A robot car looks ahead through three small cameras in a bar on its roof. Design the bar's housing. Datum: the bar's front face, on the roof, at mid-width; x sideways, y rearward, z up.

1. Camera board: 60 mm wide, 0.8 thick, with corners of 2 mm radius, front face at y = 6.5, from z = 5.75 to 22.95, with 2.2 mm holes at (±27, 9) in x and z.
2. Front: a clear pane over a black mask, each 63.8 x 22.8 x 1 mm with corners of 3.4 mm radius, set in flush.
3. Three ribbons, 11.5 mm wide, leave downward through roof slots of 12.4 x 6 mm at x = -19, 0 and 19, y = 3.5 to 9.5.
4. Roof: 4.8 mm thick here, with 2.7 mm holes at (±9.5, 4.6) in x and y, reached from below.
5. A scanner's beam passes above z = 31.
6. A knock of 50 N rearward at z = 24.
7. 100 a year.

The housing is a shallow tray on its side, with posts, bosses and slots, so at 100 a year I sinter it in black PA12. It measures 66 x 25 x 11.5 mm and stays 6 mm under the scanner's beam.

The knock tips the bar about its rear lower edge, 6.1 mm behind the screws. Together they must hold 50 x 24 / 6.1 = 197 N, or 98 N each. Their bosses are 6 mm across and fit between the ribbon slots with 0.3 mm to spare. They end at 5.5 mm, just under the board, and a 2.5 mm screw grips about 5 mm of nylon, at 2.5 MPa in shear. Full-height ribs behind the board carry the load up the 1.5 mm back wall.

The side walls are 1.8 mm thick. A rebate 2 mm deep takes both panes with 0.2 mm all round. Two posts with 3 mm holes for M2 inserts hold the board, so it can be unscrewed often.

The model, in build123d:

```python
"""Camera housing. The origin is the middle of the bar's front face, 12.5 mm above the roof."""

from build123d import *

PLAY = 0.3  # of whatever is laid in a printed hole
PILOT = 1.9
BAR_W, BAR_H, BAR_D, BAR_R, BAR_WALL = 66, 25, 11.5, 4.5, 1.5
PANE_T, FACE_T = 1, 1  # a clear pane, and the black mask behind it
CAMERAS = [(x, -2.5) for x in (-19, 0, 19)]  # from the middle of the bar
CAMERA_H = 5.2
BAR_SCREWS_X = 9.5
BAR_SCREWS_Y = 4.6
RIBBON_SLOT = 12.4  # for a 22-way ribbon
CAMERA_PCB_T = 0.8
CAMERA_BOARD_HOLES = [(s * 27, -3.5) for s in (1, -1)]
CAMERA_BOARD_Y = PANE_T + PLAY + CAMERA_H
CUT = Mode.SUBTRACT
X, Y, Z = Vector(1, 0, 0), Vector(0, 1, 0), Vector(0, 0, 1)


def outline(points):
    """A closed sketch through (u, v) corners; a third number rounds that corner."""
    with BuildSketch() as sketch:
        Polygon(*[p[:2] for p in points], align=None)
        for u, v, radius in (p for p in points if len(p) == 3):
            fillet(sketch.vertices().sort_by_distance((u, v, 0))[0], radius)
    return sketch.sketch


def pad(axis, sketch, start, end, mode=Mode.ADD):
    """Extrudes a sketch along an axis. It is drawn in (y, z) for X, (x, z) for Y and (x, y) for Z."""
    plane = Plane.YZ if axis == X else Plane.XZ if axis == Y else Plane.XY
    extrude(Pos(axis * start) * (plane * sketch), amount=end - start, dir=axis, mode=mode)


def boss(axis, centres, d, start, end, mode=Mode.ADD):
    with BuildSketch() as sketch:
        with Locations(*centres):
            Circle(d / 2)
    pad(axis, sketch.sketch, start, end, mode)


def bore(axis, centres, d, start, end):
    boss(axis, centres, d, start, end, CUT)


def block(x, y, z, radius=0, mode=Mode.ADD):
    """A box between limits, with its upright edges rounded."""
    corners = [(x[0], y[0]), (x[1], y[0]), (x[1], y[1]), (x[0], y[1])]
    pad(Z, outline([(*c, radius) if radius else c for c in corners]), *z, mode)


def bar_outline(inset):
    return outline([(x * (BAR_W / 2 - inset), y * (BAR_H / 2 - inset), BAR_R - inset) for x, y in ((1, 1), (-1, 1), (-1, -1), (1, -1))])


floor, screws = -BAR_H / 2, [(s * BAR_SCREWS_X, BAR_SCREWS_Y) for s in (1, -1)]
with BuildPart() as housing:
    pad(Y, bar_outline(0), 0, BAR_D)
    fillet(housing.faces().sort_by(Axis.Y)[-1].edges(), 0.8)
    chamfer(housing.faces().sort_by(Axis.Y)[0].edges(), 0.3)
    pad(Y, bar_outline(BAR_WALL + 0.3), 0, BAR_D - BAR_WALL, CUT)
    # posts with inserts for the board, bosses and ribs for the screws from below, slots for the ribbons
    boss(Y, CAMERA_BOARD_HOLES, 6, CAMERA_BOARD_Y + CAMERA_PCB_T, BAR_D - 1)
    bore(Y, CAMERA_BOARD_HOLES, 3, CAMERA_BOARD_Y, BAR_D - 0.8)
    boss(Z, screws, 6, floor + 1, floor + 5.5)
    for x, y in screws:
        block((x - 3, x + 3), (y, BAR_D - 1), (floor + 1, floor + 5.5))
        block((x - 3, x + 3), (CAMERA_BOARD_Y + CAMERA_PCB_T, BAR_D - 1), (floor + 1, -floor - 1))
    bore(Z, screws, PILOT, floor, floor + 5.5)
    for x, _ in CAMERAS:
        block((x - RIBBON_SLOT / 2, x + RIBBON_SLOT / 2), (3.5, BAR_D - 2), (floor, floor + 2), 1, CUT)
    pad(Y, bar_outline(0.9), 0, PANE_T + FACE_T, CUT)

result = housing.part
```
